- Front of slatted, lensless party glasses; 100,000 a year.
- Datum: middle of the front face, at table height.
- Carries 2.5 mm glowing wire: six rows across each eye, one round the lower rim and nose. At least half the straight-ahead view stays open.
- Temples hinge on upright axes 65 mm to each side and 24.5 mm back. Their knuckles have 2 mm radius and are 4.9 mm high from z = 36. A 1.6 x 12 mm tapping screw enters each from above.
- Open temples butt on a cylinder of 123.8 mm radius about an upright axis 127 mm back.
- Folded, each tip must stop 24.4 mm back, 64.6 mm to the far side, at z = 9.4.
- Rests on a nose 16 mm wide at z = 18, with sides leaning 29 degrees and splaying about 27 degrees rearward. Skin must not bear on the wire.
- Load: 5 N outward on each temple tip, 155 mm behind the bridge.
- Sweat. At most 165 mm wide and 65 mm high.
- Sections to 3.5 mm; 4.5 mm over short lengths.

The spread puts 5 x 155 = 775 N·mm through the bridge, so I mould the front in polycarbonate, which yields near 60 MPa. It is a 3.2 mm shell. A flat across its hollow back thickens the middle to 4.45 mm, because the bars beside the centre post have only about 12 mm of height between them.

Slats 3.2 mm high at 8 mm pitch leave 60% open. Grooves seat the wire 0.5 mm deep.

Each hinge is a fork with a 5 mm gap. The screw passes the upper tine freely and threads 4.5 mm into the lower one, so it clamps the knuckle. Studs behind the rim stop the folded tips.

The nose pads stand 0.6 mm further into the arch than the wire, with a rounded edge and a splayed flank.

The tool draws front to back, with side pins for the hinge holes. The slots therefore taper, and the wall in front of each pad has 3 degrees of draft. The 4.45 mm bridge needs a sink check, and so do the pads, which at about 5 mm across are over the limit.

The part in FreeCAD (millimetres):

```python
"""Front."""

import FreeCAD as App
import Part
from FreeCAD import Vector
from math import ceil, cos, radians, sin, sqrt, tan

DRAFT = 1
FRONT_R, FRONT_T, FRONT_H, FRONT_DEPTH = 127, 3.2, 56.5, 28
BROW = [(40, FRONT_H, 120), (65, 53.5, 12), (71.5, 44, 12)]
RIM = [(71.5, 14.5, 14), (62, 5, 18), (38, 2.4, 120), (20, 2.4, 8)]
ARCH = (0, 38.5, 6)
SLAT_H, SLAT_DRAFT, SLAT_PITCH, POST_X = 3.2, 1.5, 8, 3
SLATS = [8.5 + k * SLAT_PITCH for k in range(4)] + [42.5]
EYE = [(POST_X, 50.5, 0.5), (42, 50.5, 100), (63, 48.5, 3), (66, 43, 3), (67, 17, 6), (62, SLATS[0], 0), (20.5, SLATS[0], 0), (7.5, SLATS[3], 0), (POST_X, SLATS[3], 0)]
EDGE_R = 0.5
NOSE_SWELL = 1.25  # a flat across the hollow back thickens the bridge, where the centre post meets the arch
PAD_X, PAD_Z, PAD_LEAN, PAD_R, PAD_BLEND = 10.6, 18, 29, 0.9, 2
PAD = [(3, 0.2, 14, 5.4), (5.5, 0.2, 13.7, 5.1), (9.5, 0.8, 11, 2.2)]  # sections at the root, the land's end and the tip: y, outward shift, length, width
PAD_FRONT = 4  # the y of a pad's face behind the wire
SEAT_L, SEAT_W, SEAT_SHIFT, SEAT_DRAFT = 15, 4, 0.65, 3  # the wire's seat in front of a pad: there the arch's wall is drafted forward, and not rounded
HINGE_X, HINGE_Y, KNUCKLE_R, FORK_ROOT, FORK_DRAFT = 65, 24.5, 2, 2.3, 0.6
FORK_Z, KNUCKLE_Z, KNUCKLE_H, FORK_TOP = 31, 36, 5, 43.5
HINGE_BORE = 1.8
HINGE_PILOT = 1.35
STOP_X, STOP_Y, STOP_Z, STOP_D = 64.6, 24.4, 9.4, 4  # a stud behind the rim stops each temple on its plastic, before wire meets wire
WIRE_D, STATION = 2.5, 8  # a route has a station every 8 mm at most
WIRE_R = WIRE_D / 2
GROOVE_D, GROOVE_DEPTH, LIFT = 2.6, 0.5, 1.4  # on the front's face the wire is glued in a groove, and lifts out of it at the ends
RIM_BEAD_H = 0.3
RIM_BEAD_T = 1
RIM_BEAD_X = 22
RIM_BEAD_Z = 6
CAP_D = 3.7
CAP_L = 5.5
CAP_X = 65.5
SERPENTINE = [(13.5, SLATS[0], 3.9), (13.5, SLATS[1], 3.9), (70.5, SLATS[1], 5), (73.5, SLATS[2], 2.7),
              (6.2, SLATS[2], 3.9), (6.2, SLATS[3], 3.9), (73, SLATS[3], 4.4), (73, SLATS[4], 5.5)]
SLAT_END_X = -62
BROW_RUN = [(40, 54.8, 120), (58.5, 53, 0)]
UPRIGHT = App.Rotation(Vector(1, 0, 0), 90)  # stands a flat outline up, to face the front


def flipped(corners):
    return [(-u, v, r) for u, v, r in reversed(corners)]


def rounded(corners, close=False):
    """The edges of a line through (u, v, radius) corners."""
    points = [Vector(u, v, 0) for u, v, _ in corners]
    turns = []
    for k, (p, (_, _, r)) in enumerate(zip(points, corners)):
        if r:
            back = (points[k - 1] - p).normalize()
            ahead = (points[(k + 1) % len(points)] - p).normalize()
            half = back.getAngle(ahead) / 2
            reach = r / tan(half)
            middle = p + (back + ahead).normalize() * (r / sin(half) - r)
            turns.append((p + back * reach, middle, p + ahead * reach))
        else:
            turns.append((p, None, p))
    edges = []
    for k, (first, middle, last) in enumerate(turns):
        if k or close:
            edges.append(Part.LineSegment(turns[k - 1][2], first).toShape())
        if middle is not None:
            edges.append(Part.Arc(first, middle, last).toShape())
    return edges


def grown(corners, by):
    """The corners of a clockwise outline, grown all round."""
    result = []
    for k, (u, v, r) in enumerate(corners):
        p = Vector(u, v, 0)
        before = (p - Vector(*corners[k - 1][:2], 0)).normalize()
        after = (Vector(*corners[(k + 1) % len(corners)][:2], 0) - p).normalize()
        out = Vector(-before.y - after.y, before.x + after.x, 0) * (by / (1 + before.dot(after)))
        convex = before.cross(after).z < 0
        result.append((u + out.x, v + out.y, r + (by if convex else -by) if r else 0))
    return result


def section(corners, placement):
    wire = Part.Wire(rounded(corners, close=True))
    wire.Placement = placement
    return wire


def drum(radius):
    """An upright cylinder, taller than the glasses."""
    return Part.makeCylinder(radius, 3 * FRONT_H, Vector(0, FRONT_R, -FRONT_H))


def drafted(corners, angle, grow=0):
    """An outline, grown all round, pulled to the rear; a positive angle narrows it."""
    ends = [(-1, grow), (FRONT_DEPTH - 1, grow - FRONT_DEPTH * tan(radians(angle)))]
    return Part.makeLoft(
        [section(grown(corners, by), App.Placement(Vector(0, y, 0), UPRIGHT)) for y, by in ends], True, True)


def both_sides(shape):
    """A shape and its mirror image."""
    return Part.makeCompound([shape, shape.mirror(Vector(0, 0, 0), Vector(1, 0, 0))])


def edges_at(shape, y):
    return [e for e in shape.Edges if abs(e.CenterOfMass.y - y) < 0.01]


def pad_plane(y, shift):
    c, s = cos(radians(PAD_LEAN)), sin(radians(PAD_LEAN))
    return App.Placement(Vector(PAD_X + shift * c, y, PAD_Z + shift * s), UPRIGHT * App.Rotation(Vector(0, 0, 1), PAD_LEAN))


def pad_section(y, shift, length, width, rounding=0.45):
    return section([(u * width / 2, v * length / 2, rounding * width) for u, v in ((1, 1), (-1, 1), (-1, -1), (1, -1))],
                   pad_plane(y, shift))


def pad_room(deeper=0):
    """The room in front of a pad, back to where the rounding of its edge ends."""
    depth = 2 * FRONT_T
    spread = 2 * depth * tan(radians(SEAT_DRAFT))
    rear, shift = PAD_FRONT + EDGE_R, SEAT_SHIFT + deeper - SEAT_W / 2
    return Part.makeLoft([
        pad_section(rear, shift, SEAT_L, SEAT_W, 0),
        pad_section(rear - depth, shift, SEAT_L + spread, SEAT_W + spread, 0),
    ], True, True)


def on_front(x, z, depth):
    return Vector(x, FRONT_R - sqrt((FRONT_R - depth) ** 2 - x ** 2), z)


def trace(line, place):
    """A route of (point, direction) stations along a line, which place(point) carries onto the frame."""
    edges = [e for e in line if e.Length > 0.5]
    spots = [(e, k / ceil(e.Length / STATION)) for e in edges for k in range(ceil(e.Length / STATION))] + [(edges[-1], 1)]
    route = []
    for edge, t in spots:
        first, last = edge.ParameterRange
        u = first + t * (last - first)
        point, way = edge.valueAt(u), edge.tangentAt(u)
        here, ahead = place(point), place(point + way * 0.01)
        route.append((here, (ahead - here).normalize()))
    return route


def slat_route():
    def place(p):
        capped, free = (p.y < SLATS[0] + 1 and end for end in (p.x > CAP_X - 2 * CAP_L, p.x < SLAT_END_X + 1))  # both ends rise out of the groove
        return on_front(p.x, p.y, -CAP_D / 2 if capped else -LIFT if free else GROOVE_DEPTH - WIRE_R)
    return trace(rounded([(CAP_X, SLATS[0], 0), *SERPENTINE, *flipped(SERPENTINE), (SLAT_END_X, SLATS[0], 0)]), place)


def brow_route():
    corners = (flipped(BROW_RUN) + BROW_RUN)[::-1]
    return trace(rounded(corners), lambda p: on_front(p.x, p.y, -LIFT if abs(p.x) > BROW_RUN[-1][0] - 1 else GROOVE_DEPTH - WIRE_R))


def tangent_arc(start, way, end):
    """An arc that leaves its start along the unit vector way."""
    chord = end - start
    span = chord.Length
    middle = start + (chord + way * span) * (span / 2 / (span + chord.dot(way)))
    return Part.Arc(start, middle, end).toShape()


def strand(route, d):
    """A round wire along a route, with two tangent arcs from each station to the next."""
    arcs = []
    for (p, t), (q, u) in zip(route, route[1:]):
        span, along = (q - p).Length ** 2, (q - p).dot(t + u)
        reach = span / (along + sqrt(along ** 2 + 2 * (1 - t.dot(u)) * span))
        middle = (p + q + (t - u) * reach) * 0.5
        way = (q - p - (t + u) * reach).normalize()
        arcs += [tangent_arc(p, t, middle), tangent_arc(middle, way, q)]
    start, way = route[0]
    profile = Part.Wire([Part.Circle(start, way, d / 2).toShape()])
    return Part.Wire(arcs).makePipeShell([profile], True, False, 1)


def make_front():
    outline = BROW + RIM + [ARCH] + flipped(BROW + RIM)
    body = drafted(outline, DRAFT)
    lean = FRONT_T * tan(radians(SLAT_DRAFT))

    skin_r, flat_y = FRONT_R - FRONT_T, FRONT_T + NOSE_SWELL
    flat_x = sqrt(skin_r ** 2 - (FRONT_R - flat_y) ** 2)
    left, right = Vector(-flat_x, flat_y, -FRONT_H), Vector(flat_x, flat_y, -FRONT_H)
    skin_side = Part.Face(Part.Wire([
        Part.Arc(left, Vector(0, FRONT_R + skin_r, -FRONT_H), right).toShape(),
        Part.LineSegment(right, left).toShape(),
    ])).extrude(Vector(0, 0, 3 * FRONT_H))

    slots = []
    for low, high in zip(SLATS, SLATS[1:] + [FRONT_H]):
        z0, z1 = low + SLAT_H / 2, high - SLAT_H / 2
        corners = [(-FRONT_T, z0 + lean), (3 * FRONT_T, z0 - 3 * lean), (3 * FRONT_T, z1 + 3 * lean), (-FRONT_T, z1 - lean)]
        profile = Part.makePolygon([Vector(0, y, z) for y, z in corners + corners[:1]])
        slots.append(Part.Face(profile).revolve(Vector(0, FRONT_R, 0), Vector(0, 0, 1), 45))
    slots = Part.makeCompound(slots).common(drafted(EYE, -DRAFT))

    def slot_corner(e):
        """An edge from front to rear, where a slat meets the eye's outline."""
        z = e.CenterOfMass.z
        way = e.tangentAt(sum(e.ParameterRange) / 2)
        return abs(way.y) > 0.95 and any(abs(abs(z - slat) - SLAT_H / 2) < 0.4 for slat in SLATS)

    slots = both_sides(slots.makeFillet(EDGE_R, [e for e in slots.Edges if slot_corner(e)]))

    knuckle_mid = KNUCKLE_Z + KNUCKLE_H / 2
    left, right = Vector(-KNUCKLE_R, 0, 0), Vector(KNUCKLE_R, 0, 0)
    root = Part.makePolygon([left, Vector(-FORK_ROOT, -5 * KNUCKLE_R, 0), Vector(FORK_ROOT, -5 * KNUCKLE_R, 0), right])
    forks = Part.Face(Part.Wire([Part.Arc(right, Vector(0, KNUCKLE_R, 0), left).toShape(), *root.Edges]))
    forks = forks.extrude(Vector(0, 0, FORK_TOP - FORK_Z)).translated(Vector(HINGE_X, HINGE_Y, FORK_Z))
    # the gap opens to the rear; the screw draws it shut on the knuckle
    reach = FRONT_DEPTH / 2
    narrow, wide = (KNUCKLE_H / 2 + way * reach * tan(radians(FORK_DRAFT)) for way in (-1, 1))
    corners = [(-reach, -narrow), (reach, -wide), (reach, wide), (-reach, narrow), (-reach, -narrow)]
    gap = Part.Face(Part.makePolygon([Vector(-reach, y, z) for y, z in corners]))
    gap = gap.extrude(Vector(2 * reach, 0, 0)).translated(Vector(HINGE_X, HINGE_Y - KNUCKLE_R, knuckle_mid))
    bore = Part.makeCylinder(HINGE_BORE / 2, FRONT_H, Vector(HINGE_X, HINGE_Y, knuckle_mid))
    pilot = Part.makeCylinder(HINGE_PILOT / 2, FRONT_H, Vector(HINGE_X, HINGE_Y, knuckle_mid - FRONT_H / 2))
    forks = both_sides(forks.cut(gap).cut(bore).cut(pilot))

    stops = Part.makeCone(STOP_D / 2, STOP_D / 2 + 0.1, FRONT_T + 2, Vector(STOP_X, STOP_Y, STOP_Z), Vector(0, -1, 0))
    stops = stops.makeFillet(2 * EDGE_R, edges_at(stops, STOP_Y))
    stops = both_sides(stops.common(body))

    pads = Part.makeLoft([pad_section(*s) for s in PAD], True, True)
    pads = pads.makeFillet(PAD_BLEND, edges_at(pads, PAD[1][0]))
    pads = pads.makeFillet(PAD_R, edges_at(pads, PAD[2][0]))
    before_pad = Part.makeBox(2 * FRONT_H, FRONT_DEPTH, 2 * FRONT_H, Vector(-FRONT_H, PAD_FRONT - FRONT_DEPTH, -FRONT_H))
    pads = pads.cut(pad_room().common(before_pad))
    pads = both_sides(pads.makeFillet(EDGE_R, sorted(edges_at(pads, PAD_FRONT), key=lambda e: e.Length)[:-1]))

    # they fill the arch's rounding along the pads
    seats = both_sides(pad_room(2 * EDGE_R).cut(skin_side))

    # under the lower rim, in front of its wire
    beads = Part.makeBox(FRONT_H, FRONT_DEPTH, RIM_BEAD_Z, Vector(RIM_BEAD_X, 0, 0))
    beads = both_sides(beads.common(drafted(outline, DRAFT, RIM_BEAD_H)).cut(drum(FRONT_R - RIM_BEAD_T)))

    front = body.cut(skin_side)
    front = front.makeFillet(EDGE_R, [e for e in front.Edges if e.BoundBox.YMin > 0 and e.BoundBox.XLength > 0.01])  # the side toward the skin
    front = (
        front.fuse(stops)
        .cut(slots)
        .fuse(seats)
        .cut(both_sides(pad_room()))
        .fuse(forks)
        .fuse(pads)
        .fuse(beads)
        .common(drum(FRONT_R))
        .removeSplitter()
    )
    for route in (slat_route(), brow_route()):
        front = front.cut(strand(route, GROOVE_D))
    return front


result = make_front()
Part.show(result)
```
